Behind a servo motor's stator, this part holds the rear bearing and carries the feedback unit. Depths run back from the stator's face, positions from the shaft axis. The stator has a 79 H7 register, a dowel of 5 at (-22.8, -37.9) and four M4 screws at (±37.7, ±22.5) reaching 10.5 in. An O-ring of 78 x 1 seals the joint. Its winding, 76.3 across, reaches 12, and the winding's bare live pins reach 13 and need 3 to any metal of this part. A 15 x 32 x 9 bearing starts at 17 and must slide, with springs needing 2 behind it. Two sockets pass through: 6.6 x 18 at radius 31.3, 0°, and 4.6 x 7 at radius 32, -45°. At 30 sit two M3 screws at (±22, 0) and an M4 earth screw at radius 29.5, 152°. A housing closes at 17.6 on a gasket squeezed to 0.8, with M4 screws at (±21.2, ±35.6); its stop ribs stand within x ±17, at y above 33 and below -35.5. The bearing brings 106 N across, the springs 127 N. Yearly: 10,000.

A hub, bosses and lands at different heights suit a casting, and 10,000 a year pays for the die: A380, painted, with joint faces left bare because earth current passes through them.

The spigot for the stator's register and the 32 mm bearing seat are turned in one chucking, so the rear bearing lines up with the stator bore. The seat runs on to 28 mm, which leaves the springs their 2 mm and lets the bearing slide as the shaft warms.

A 3.4 mm web starts at 16, just 3 mm behind the winding's live pins. Its face stays as cast and may lie 0.2 mm further forward, which would leave them 2.8, so as drawn their 3 mm isn't sure. The die must sink a ring 0.4 mm deep into that face, from radius 24 to 29: the pins then have 3.4 mm, or 3.2 at worst, and the web is still 3 mm thick there. One curved window, 9.2 wide, lets both sockets through. The hub is 39 mm outside, and the bosses for the feedback unit end level with it at 30. The M4 threads for the stator's screws are blind and 12.2 deep, so they need no seal.

Two lands stand 0.8 mm above the gasket's face. The housing stops on them, which sets the squeeze and bonds it to earth.

The part in build123d (millimetres):

```python
"""Rear shield. z = 0 at the stator's face and runs back; STACK_AT, SHIELD_AT and REAR_BEARING_AT count from the motor's front flange face, 87 further forward."""

import math
from build123d import *

STACK_AT, STACK = 23, 64
SHIELD_AT, SHIELD = STACK_AT + STACK, 17.6
GASKET_GAP = 0.8
BODY, LOBE, RECESS = 84.4, 52.8, 29.1
LOBE_R, RECESS_R = 3.5, 6
TIE_X, TIE_Y = 37.7, 22.5
CORNERS = ((1, 1), (-1, 1), (-1, -1), (1, -1))
TIES = [(sx * TIE_X, sy * TIE_Y) for sx, sy in CORNERS]
STACK_PINS = [(sx * 22.8, sy * 37.9) for sx, sy in CORNERS]
DOWEL_AT = STACK_PINS[2]
DOWEL = 5
DOWEL_LENGTH = 12
PITCH = {2.5: 0.45, 3: 0.5, 4: 0.7, 5: 0.8}
DRAFT = 1
CORE_DRAFT = 1.5
STOCK, LEAD_IN = 0.5, 0.3  # on machined faces; chamfer of the spigot
REGISTER, SPIGOT, COIL_ROOM = 79, 2.4, 77.2  # the spigot centres in the stator's register, H7/g6; the cast room inside it clears the winding
SPIGOT_D = REGISTER - 0.03
SEAL_SEAT = 79.2
SEAL_GROOVE = 1.5
SEAL_DEPTH = 0.8
RIB = 2.4
FLANGE = 85
REAR_BEARING, REAR_BEARING_AT = (15, 32, 9, 20.4), 104
WAVE_ROOM = 2
TEETH = 12
FIRST_TOOTH = -30  # degrees; the two sockets' angles follow from the stator's teeth
TOOTH_ANGLES = [FIRST_TOOTH + 360 / TEETH * k for k in range(TEETH)]
HEADER_ANGLE = TOOTH_ANGLES[1]
SENSOR_SOCKET_ANGLE = FIRST_TOOTH - 180 / TEETH
WEB_AT, PLATEAU, PLATEAU_PLAY = 16, 1.8, 0.25
LAND_WIDE, LAND_FROM = 36, 32  # bare lands for the housing's ribs
HUB, HUB_HIGH, HUB_HOLE = 39, 30, 24
FOOT_SPAN, BOSS, EARTH_ANGLE, EARTH_R = 44, 8, 152, 29.5
WINDOW_R, WINDOW_WIDE, WINDOW_FROM, WINDOW_TO = 31.8, 9.2, SENSOR_SOCKET_ANGLE - 3, HEADER_ANGLE + 15
HOUSING_SCREWS = [(sx * 21.2, sy * 35.6) for sx, sy in CORNERS]
WALL = 2.85
UP = (Align.CENTER, Align.CENTER, Align.MIN)
DOWN = (Align.CENTER, Align.CENTER, Align.MAX)


def polar(r, angle):
    return r * math.cos(math.radians(angle)), r * math.sin(math.radians(angle))


def turned(point, angle):
    """A point (x, y, ...) turned about the z axis."""
    c, s = polar(1, angle)
    return (point[0] * c - point[1] * s, point[0] * s + point[1] * c, *point[2:])


def lean(depth, angle):
    return depth * math.tan(math.radians(angle))


def rounded(corners, plane=Plane.XY):
    """A sketch through corners (x, y) or (x, y, radius)."""
    with BuildSketch() as sketch:
        with BuildLine():
            Polyline(*[c[:2] for c in corners], close=True)
        make_face()
        for radius in sorted({c[2] for c in corners if len(c) > 2}):
            spots = [c[:2] for c in corners if c[2:] == (radius,)]
            fillet([v for v in sketch.vertices() if any(math.dist((v.X, v.Y), p) < 1e-5 for p in spots)], radius)
    face = sketch.sketch.face()
    return plane * (face if face.normal_at().Z > 0 else -face)


def section(corners):
    """Half a section (r, z) or (r, z, radius), to revolve about z."""
    return rounded(corners, Plane.XZ)


def body_corners(inset=0):
    """The lobed outline of the body, or a line that runs `inset` inside it."""
    slope = math.atan2(RECESS - LOBE / 2, BODY / 2 - RECESS)
    lobe = LOBE / 2 - inset * (1 - math.sin(slope)) / math.cos(slope)
    recess = RECESS - inset / (math.cos(slope) + math.sin(slope))
    tip = max(LOBE_R - inset, 2)
    quarter = [(BODY / 2 - inset, lobe, tip), (recess, recess, RECESS_R + inset), (lobe, BODY / 2 - inset, tip)]
    return [turned(corner, 90 * k) for k in range(4) for corner in quarter]


def core_pin(d, depth, align, draft=CORE_DRAFT):
    """A drafted pin of the die, d across at its root, pointing up or down."""
    tip = d / 2 - lean(depth, draft)
    return Cone(*((d / 2, tip) if align == UP else (tip, d / 2)), depth, align=align, mode=Mode.SUBTRACT)


def roots(part, floor, top, reach=FLANGE):
    """The edges that lie on a floor or rise from it to less than `top`, within `reach` of the axis."""
    return [e for e in part.edges() if abs(e.bounding_box().min.Z - floor) < 0.01 and e.bounding_box().max.Z < top and math.hypot(e.center().X, e.center().Y) < reach]


def drill_depth(thread, depth):
    """How deep the tap drill runs at full diameter for a thread of that depth."""
    return depth + 1.6 * PITCH[thread]


def tapped_hole(thread, depth):
    """A blind thread that runs down from z = 0, with its tap drill's point."""
    r, full = (thread - PITCH[thread]) / 2, drill_depth(thread, depth)
    with BuildPart() as hole:
        revolve(section([(0, 0), (thread / 2, 0), (thread / 2, -depth), (r, -depth), (r, -full), (0, -full - lean(r, 31))]), Axis.Z)
    return hole.part


def downward(point, z):
    return Pos(*point, z)


def upward(point, z):
    return Pos(*point, z) * Rot(180, 0, 0)


FEET = [(FOOT_SPAN / 2, 0), (-FOOT_SPAN / 2, 0)]
EARTH_BOSS = polar(EARTH_R, EARTH_ANGLE)
TIE_THREAD = 12.2
HOUSING_THREAD = 8.9
FOOT_THREAD = 6.6
EARTH_THREAD = 7.6
DOWEL_DEEP, DOWEL_DRILL = DOWEL_LENGTH / 2 + 0.3, DOWEL - 0.2


def dowel_hole():
    """A reamed hole that runs down from z = 0, with its drill's point."""
    r, full = DOWEL_DRILL / 2, DOWEL_DEEP + 0.6
    with BuildPart() as hole:
        revolve(section([(0, 0), (DOWEL / 2, 0), (DOWEL / 2, -DOWEL_DEEP), (r, -DOWEL_DEEP), (r, -full), (0, -full - lean(r, 31))]), Axis.Z)
    return hole.part


def spigot_ring(face, way):
    """The half section of a shield's spigot as cast, rising from the joint face's stock."""
    inner, outer, root, end = COIL_ROOM / 2, REGISTER / 2 + STOCK, face + way * STOCK, face + way * SPIGOT
    return section([(0, root), (outer + 0.1, root), (outer, end), (inner, end), (0, end)])


def seal_groove(z):
    """The groove of a stack O-ring, from z upward."""
    inner, outer = SEAL_SEAT / 2, SEAL_SEAT / 2 + SEAL_GROOVE
    return section([(inner, z), (outer, z), (outer, z + SEAL_DEPTH), (inner, z + SEAL_DEPTH)])


def joint_cut(face, way):
    """What is turned off a shield to leave its joint face and its spigot."""
    spigot, end = SPIGOT_D / 2, face + way * SPIGOT
    return section([(FLANGE, face), (spigot, face), (spigot, end - way * LEAD_IN), (spigot - LEAD_IN - 0.1, end + way * 0.1), (FLANGE, end + way * 0.1)])


def rear_shield_casting():
    """The rear shield as it leaves the die, z = 0 at the stack; it parts at the gasket's face."""
    front, plateau = -STOCK, SHIELD + PLATEAU
    seat, floor = REAR_BEARING[1] / 2 - STOCK, REAR_BEARING_AT - SHIELD_AT + REAR_BEARING[2] + WAVE_ROOM - STOCK
    fall = lean(WEB_AT + SPIGOT, CORE_DRAFT)
    with BuildPart() as casting:
        extrude(rounded(body_corners(-0.1), Plane.XY.offset(SHIELD)), SHIELD + STOCK, dir=(0, 0, -1), taper=DRAFT)
        extrude(rounded(body_corners(WALL + PLATEAU_PLAY), Plane.XY.offset(SHIELD)), PLATEAU, taper=10)  # pilot of the housing
        revolve(spigot_ring(0, -1), Axis.Z)
        # Bearing hub, with the bosses for the encoder's feet and the earth lug tied to it
        revolve(section([(0, plateau), (HUB / 2 + 0.2, plateau), (HUB / 2 - 0.3, HUB_HIGH, 1.5), (0, HUB_HIGH)]), Axis.Z)
        with Locations(*[(*spot, plateau) for spot in (*FEET, EARTH_BOSS)]):
            Cone(BOSS / 2 + 0.3, BOSS / 2, HUB_HIGH - plateau, align=UP)
        with BuildSketch(Plane.XY.offset(plateau)):
            with Locations(polar((HUB / 2 - 2 + EARTH_R) / 2, EARTH_ANGLE)):
                Rectangle(EARTH_R - HUB / 2 + 2, RIB, rotation=EARTH_ANGLE)
        extrude(amount=HUB_HIGH - plateau - 3, taper=CORE_DRAFT)
        fillet(roots(casting, plateau, HUB_HIGH - 2.5, EARTH_R + BOSS - 2), 0.8)
        with BuildSketch(Plane.XY.offset(SHIELD + GASKET_GAP)):  # lands that set the gasket's squeeze and earth the housing
            with GridLocations(0, 2 * LAND_FROM + 12, 1, 2):
                RectangleRounded(LAND_WIDE, 12, 1.5)
        extrude(amount=PLATEAU, taper=-10, mode=Mode.SUBTRACT)
        # Rooms for the coil ends and the bearing
        revolve(section([(0, -SPIGOT), (COIL_ROOM / 2, -SPIGOT), (COIL_ROOM / 2 - fall, WEB_AT, 1.5), (seat + 0.2, WEB_AT), (seat - 0.35, floor, 0.8), (HUB_HOLE / 2, floor), (HUB_HOLE / 2 + 0.2, HUB_HIGH), (0, HUB_HIGH)]), Axis.Z, mode=Mode.SUBTRACT)
        with BuildSketch(Plane.XY.offset(plateau)):  # window for the board's two sockets
            with BuildLine(mode=Mode.PRIVATE) as arc:
                CenterArc((0, 0), WINDOW_R, WINDOW_FROM, WINDOW_TO - WINDOW_FROM)
            SlotArc(arc.edge(), WINDOW_WIDE)
        extrude(amount=plateau - WEB_AT + 0.5, dir=(0, 0, -1), taper=3, mode=Mode.SUBTRACT)
        # Cored leads of the holes
        with Locations(*[(*tie, front) for tie in TIES]):
            core_pin(3.1, TIE_THREAD, UP, DRAFT)
        with Locations(*[(*pin, front) for pin in STACK_PINS]):
            core_pin(DOWEL - 0.4, DOWEL_DEEP, UP)
        with Locations(*[(*screw, plateau) for screw in HOUSING_SCREWS], (*EARTH_BOSS, HUB_HIGH)):
            core_pin(3.1, 8, DOWN)
        with Locations(*[(*foot, HUB_HIGH) for foot in FEET]):
            core_pin(2.3, FOOT_THREAD, DOWN)
    return casting.part


seat, plateau = REAR_BEARING[1] / 2, SHIELD + PLATEAU
floor = REAR_BEARING_AT - SHIELD_AT + REAR_BEARING[2] + WAVE_ROOM
casting = rear_shield_casting()
holes = [(tapped_hole(4, TIE_THREAD), [upward(tie, 0) for tie in TIES]),
         (tapped_hole(4, HOUSING_THREAD), [downward(screw, plateau) for screw in HOUSING_SCREWS]),
         (tapped_hole(3, FOOT_THREAD), [downward(foot, HUB_HIGH) for foot in FEET]),
         (tapped_hole(4, EARTH_THREAD), [downward(EARTH_BOSS, HUB_HIGH)]),
         (dowel_hole(), [upward(DOWEL_AT, 0)])]
with BuildPart() as shield:
    add(casting)
    # Joint face, spigot and the seat H7 in which the bearing floats
    revolve(joint_cut(0, -1), Axis.Z, mode=Mode.SUBTRACT)
    revolve(section([(0, WEB_AT), (seat + STOCK, WEB_AT), (seat, WEB_AT + STOCK), (seat, floor), (0, floor)]), Axis.Z, mode=Mode.SUBTRACT)
    revolve(seal_groove(0), Axis.Z, mode=Mode.SUBTRACT)
    for hole, places in holes:
        with Locations(*places):
            add(hole, mode=Mode.SUBTRACT)

result = shield.part
```
